An electrical cabinet on a tracked vehicle has a steel mounting panel, 6 mm thick, hung inside its front wall. With its drives and charger the panel weighs about 135 kg. We need the piece that holds it off the wall at each of eight points.

The wall is 2 mm mild steel, and its outside must stay unbroken against rain. The panel's back lies 30 mm from the wall's inner face. The panel has 9 mm holes for M8 x 16 screws, put in from the front with no access behind. Allow for 5 g on rough ground. The wall is powder coated after all steelwork on it is finished. That makes 800 pieces a year.

Eight points share 135 kg at 5 g, so each carries 135 x 9.81 x 5 / 8 = 0.83 kN, up to 30 mm from the wall. A 20 mm round bar with an M8 thread has a modulus of about 765 mm³ and sees 33 MPa. Its rim also gives 63 mm of weld on the thin wall, without piercing it.

I saw the piece from S235 bar, which welds readily to the wall, at 30 mm long. The sawn ends are the seats, so no turning is needed.

The M8 thread runs right through. The screw uses 10 mm of it, but a through thread is quick to tap and makes both ends alike. With 800 to weld each year, nobody has to check which way round one goes. The boss is coated together with the wall, with a heat-proof silicone plug in its open end, since powder in the thread would keep the screw out.

CAD program (CadQuery, mm):

```python
"""Panel boss."""

import cadquery as cq

BOSS_L = 30

result = cq.Workplane("XY").circle(20 / 2).circle(8 / 2).extrude(BOSS_L)
```
